The face of a mandolin's head is covered with a thin dark sheet, which frames the tuners and the access to the neck's adjusting nut. Datum: the middle of the string nut's rear edge, Y along the head.

- The head is 171 mm long, 28 mm wide at the nut, 67 mm at Y = 39, 50 mm at Y = 109 and 58 mm at Y = 155. The sheet follows its edge.
- Eight bushings with 8 mm shanks, 7 mm long, and 11 mm collars are pressed in from the front. They start at X = ±17, Y = 55 and continue at 23 mm pitch on lines leaning 4.2° inward.
- The nut's pocket opens 16.6 mm wide from Y = 8.6 to 20.2; the key's way opens 8 mm wide on to Y = 43.8.
- A cover is held by 2 mm wood screws at Y = 4.7 and 48.
- It carries no load beyond the bushings' collars. 2,000 a year.

This piece is mostly looks, so it should be thin and leave the bushings their grip in the head. At 1.5 mm it leaves 5.5 mm of each 7 mm shank in the wood below. It is rosewood, routed from flat stock, and gets a satin varnish on its face.

The outline is the head's own. The eight holes are 8 mm, and the 11 mm collars hide their edges by 1.5 mm all round.

The opening for nut and key is as wide as the pocket below. It runs from Y = 8.5 to 21 at full width and to 44.5 at key width, a little past the pocket's ends, so the sheet does not overhang the openings in the wood. Its corners have a radius of 1.7 mm for the cutter. Two 1.4 mm pilot holes take the cover's screws.

CAD program (CadQuery, mm):

```python
"""Head veneer."""

import math

import cadquery as cq

NUT_T = 4
VENEER_T = 1.5
HEAD_THROAT = [(14, 0), (14.1, 10), (15.3, 19.5), (19.5, 28.5), (26.5, 35.3), (33.5, 39)]
HEAD_SIDE = [(33.5, 39), (30.3, 52), (27.6, 66), (25.4, 87), (25.2, 109), (26.6, 131), (29, 155)]
HEAD_CREST = [(29, 155), (24.5, 162), (18, 167.8), (10, 170.8), (2.5, 170), (-6, 165.7), (-15.5, 159.3), (-23, 155.8), (-29, 155)]
ROD_SEAT = 13
POCKET_W = 16.6
POCKET_L = 11
POCKET_R = 1.7
KEY_W = 8
KEY_L = 36
COVER_SCREWS = (4.7, 48)
PILOT_D = 1.4
POST_X, POST_Y, POST_PITCH, POST_A = 17, 55, 23, 4.2
POST_HOLE = 8
COVER_SCREW_AT = [(0, y) for y in COVER_SCREWS]
POST_AT = [
    (
        side * (POST_X - k * POST_PITCH * math.sin(math.radians(POST_A))),
        POST_Y + k * POST_PITCH * math.cos(math.radians(POST_A)),
    )
    for side in (-1, 1)
    for k in range(4)
]


def head_plan():
    return (
        cq.Workplane("XY")
        .spline(HEAD_THROAT)
        .spline(HEAD_SIDE)
        .spline(HEAD_CREST)
        .spline([(-x, y) for x, y in reversed(HEAD_SIDE)])
        .spline([(-x, y) for x, y in reversed(HEAD_THROAT)])
        .close()
    )


veneer = (
    head_plan()
    .extrude(VENEER_T)
    .pushPoints(POST_AT)
    .circle(POST_HOLE / 2)
    .cutBlind(VENEER_T)
)

# the way to the truss rod's nut
for width, length in ((POCKET_W, POCKET_L + 1.5), (KEY_W, KEY_L)):
    pocket = (
        cq.Workplane("XY")
        .box(width, length, VENEER_T, centered=(True, False, False))
        .edges("|Z")
        .fillet(POCKET_R)
        .translate((0, ROD_SEAT - NUT_T - 0.5, 0))
    )
    veneer = veneer.cut(pocket)

screw_holes = (
    cq.Workplane("XY")
    .pushPoints(COVER_SCREW_AT)
    .circle(PILOT_D / 2)
    .extrude(VENEER_T)
)
veneer = veneer.cut(screw_holes)

result = veneer
```
